Each end of a 208 V, 4 kW heating element finishes in a plain 3.5 mm nickel pin, which stands 13 mm out of a pedestal's foot face. The part wanted here carries its 19.2 A into a floating socket for 6 mm round pins, with its tip 36 mm from that face. An insulating shroud surrounds it with a 10.5 mm bore, ending 18 mm from the face in a floor with a 6.5 mm hole; the contact moves up to 1 mm along its axis as the pedestal heats, must not fall out if it loosens, and comes off at service. It works in air below 70 °C, and 400 are used a year.

The joint to the nickel pin has to come apart, so I clamp it. A 10 mm barrel has a 3.6 mm bore 14 mm deep, and the pin enters it by 12 mm. Two M3 set screws, 5 mm apart, press the pin against the bore. The barrel's wall is 3.2 mm thick, enough for a 3 mm screw to lie within it.

I turn the contact in one piece from CuCr1Zr, a copper alloy that conducts well and is hard enough for threads, and silver-plate it for the socket. The 6 mm pin carries 19.2 A over 28 mm², under 0.7 A/mm². Its 1.5 mm nose radius leads it into the floating socket.

The barrel's shoulder lies 17 mm from the foot face, 1 mm short of the shroud's floor. That gives the thermal movement its room, and a loose contact is still held because 10 mm cannot pass the 6.5 mm hole.

The model, in FreeCAD:

```python
"""Power contact."""

import FreeCAD as App
import Part
from FreeCAD import Vector

PIN_D = 6
PIN_NOSE = 1.5
POWER_TIP = 36
BARREL_D, BARREL_FROM, BARREL_TO, BARREL_BORE, BARREL_DEPTH = 10, 1, 17, 3.6, 14
SET_SCREWS = (4.5, 9.5)
SCREW_D = 3

top = Vector(0, 0, -BARREL_FROM)
down = Vector(0, 0, -1)

pin = Part.makeCylinder(PIN_D / 2, POWER_TIP - BARREL_FROM, top, down)
barrel = Part.makeCylinder(BARREL_D / 2, BARREL_TO - BARREL_FROM, top, down)
bore = Part.makeCylinder(BARREL_BORE / 2, BARREL_DEPTH, top, down)
contact = pin.fuse(barrel).removeSplitter().cut(bore)

nose = [e for e in contact.Edges if abs(e.CenterOfMass.z + POWER_TIP) < 0.001]
contact = contact.makeFillet(PIN_NOSE, nose)

# Two set screws press the cold pin against the bore
for z in SET_SCREWS:
    screw = Part.makeCylinder(SCREW_D / 2, BARREL_D, Vector(0, 0, -z), Vector(1, 0, 0))
    contact = contact.cut(screw)

result = contact
Part.show(result)
```
